- Keeps liquid in a spinning-wafer chamber from reaching the hole through which the spindle enters.
- Datum: the spindle's axis, and the top of the steel deck under the chamber (z 0).
- The chamber's PVDF floor lies on the deck and is about 20 thick at the axis. The joint with it must be watertight.
- Inside stands the spindle's fixed neck, 60 in diameter, up to z 92. It is pushed in from below after the chamber is in place.
- Above turns a splash ring at up to 2,500 rpm. Its underside is at z 101, and its skirt, 84 inside, hangs down to z 76.
- With a blocked drain, liquid can rise to z 58 before it escapes elsewhere.
- Spray of water, dilute ammonia, surfactant and isopropanol, 18 to 40 °C. No load beyond that.
- Yearly need: 25.

Standing liquid and flying spray both have to be kept out, and a plain upright pipe under the turning skirt does both without a rubbing seal.

The pipe is 92 high, level with the top of the spindle's neck. That is 34 above the highest flood level. The skirt overlaps it by 16, so spray would have to turn upward inside the skirt to get in, and 9 mm stay free under the ring.

Across, the room between neck and skirt is 12 a side. I use pipe of 75 outside with a 5.5 wall. Its 64 bore passes the neck with 2 to spare all round, and 4.5 remain to the turning skirt, the larger gap because that side moves.

PVDF resists the liquids and welds to the PVDF floor, which makes the joint tight. The pipe has to be machined, as PVDF pipe of 75 outside is stocked with a wall of 3.6, not 5.5. It is turned and bored from PVDF round bar of 80 and faced to 92 long, a plain lathe job at 25 a year.

The model, in build123d:

```python
"""Spindle tower."""

from build123d import *

DECK_Z = 952
DECK_T = 8
DECK_TOP = DECK_Z + DECK_T
TOWER_D, TOWER_WALL, TOWER_TOP = 75, 5.5, 1052


def outline_of(points, plane=Plane.XY):
    """A polygon; a third number rounds that corner."""
    with BuildSketch(plane, mode=Mode.PRIVATE) as outline:
        Polygon(*[p[:2] for p in points], align=None)
        for x, y, radius in (p for p in points if len(p) == 3):
            fillet(outline.vertices().sort_by_distance((x, y, 0))[0], radius)
    return outline.sketch


def turned(*points, mode=Mode.ADD):
    """Revolves a half section of (radius, z) about z."""
    revolve(outline_of(points, Plane.XZ), Axis.Z, mode=mode)


def tube(outside, inside, length, start=0):
    turned((inside / 2, start), (outside / 2, start), (outside / 2, start + length), (inside / 2, start + length))


with BuildPart() as tower:
    tube(TOWER_D, TOWER_D - 2 * TOWER_WALL, TOWER_TOP - DECK_TOP)

result = tower.part
```
